Top half of a push-button module for a children's coding kit. Origin: the module's middle, at the underside of its base.

- Base: 34.8 mm square, corners of 5 mm radius, open at z 7. A lip 1.1 mm high stands on its rim, 1.2 to 2.2 mm in from the outside.
- Circuit board: top at z 7, to be held down by the cover.
- Two 2.2 mm thread-forming screws come up through the board at (11, 11) and (−11, −11) and end at z 11.9, the last 1.8 mm in a point.
- Button: 15 mm across, top at z 19, to stand at least 3 mm proud. Its 17.4 mm flange reaches z 12.5 and must stay captive. It travels 0.25 mm.
- The lead's strain relief, 4.3 mm wide and 2.8 mm high, leaves at +x, just above z 7. A 6.4 mm wide flange on each side of the wall keeps it from being pulled through.

Children press it hard and drop it. 20,000 a year.

The cover closes the module, guides the button and clamps the board. It is moulded in ABS, which takes thread-forming screws and knocks.

Its top lies at z 14.5 and is 1.6 mm thick. The ceiling at 12.9 leaves the button's flange 0.4 mm of play, and the button stands 4.5 mm proud. A 15.4 mm hole gives it 0.2 mm all round and holds the 17.4 mm flange in.

Two 4.4 mm bosses reach down to z 7, so the same screws that close the module press the board on its base. Their 1.75 mm pilots run up to z 12.9. The screws reach 4.9 mm in; less their point, full thread bites over 3.1 mm, which even at 10 MPa of shear in the ABS holds some 200 N each. They stop 1 mm short of the end, so they can't push the top out.

Walls are 2.2 mm thick. At the rim a rebate leaves a 1.15 mm skirt outside the base's lip, with 0.05 mm between them, which locates the halves. A notch 4.4 mm wide and 2.8 mm high traps the strain relief. With 1 degree of draft the cover pulls straight off, parted at its seam, and needs no slides.

The part in CadQuery (millimetres):

```python
"""Switch cover."""

import cadquery as cq

DRAFT = 1


WALL, FLOOR = 2.2, 1.6
SKIRT, LIP = 1.15, 1.1  # locates one shell in the other
EDGE_ROUND = 1.4
PILOT = 1.75
SCREW_BOSS = 4.4
BOARD = 1.6
LEAD_NOTCH = (4.4, 2.8)
SENSOR = dict(half=17.4, r=5, seam=7, top=14.5, lead=(17.4, 0, 7))
SENSOR_SCREWS = [(11, 11), (-11, -11)]
SENSOR_BOARD_Z = 5.4
BUTTON_HOLE = 15.4


def plan(shape, inset=0.0):
    side = 2 * (shape["half"] - inset)
    outline = cq.Sketch().rect(side, side).vertices().fillet(shape["r"] - inset)
    return cq.Workplane("XY", origin=(0, 0, shape["seam"])).placeSketch(outline)


def drawn(shape, inset, to):
    """The plan, set in by inset, drawn from the seam to the height to."""
    return plan(shape, inset).extrude(to - shape["seam"], taper=DRAFT)


def lead_notch(shape):
    width, height = LEAD_NOTCH
    return cq.Workplane("XY", origin=shape["lead"]).box(2 * WALL + 1, width, height, centered=(True, True, False))


def shell(shape):
    """The upper shell with its rebate."""
    return (
        drawn(shape, 0, shape["top"])
        .faces(">Z")
        .edges()
        .fillet(EDGE_ROUND)
        .cut(drawn(shape, WALL, shape["top"] - FLOOR))
        .cut(plan(shape, SKIRT).extrude(LIP + 0.1))
        .cut(lead_notch(shape))
    )


def sensor_cover(pilot):
    top, board = SENSOR["top"], SENSOR_BOARD_Z + BOARD
    screws = cq.Workplane("XY", origin=(0, 0, board)).pushPoints(SENSOR_SCREWS)
    bosses = screws.circle(SCREW_BOSS / 2).extrude(top - 1 - board, taper=-DRAFT)
    pilots = (
        cq.Workplane("XY", origin=(0, 0, board))
        .pushPoints(SENSOR_SCREWS)
        .circle(pilot / 2)
        .extrude(top - FLOOR - board, taper=DRAFT)
    )
    return shell(SENSOR).union(bosses).cut(pilots)


button_bore = (
    cq.Workplane("XY", origin=(0, 0, SENSOR["seam"]))
    .circle(BUTTON_HOLE / 2)
    .extrude(SENSOR["top"] - SENSOR["seam"])
)

result = sensor_cover(PILOT).cut(button_bore)
```
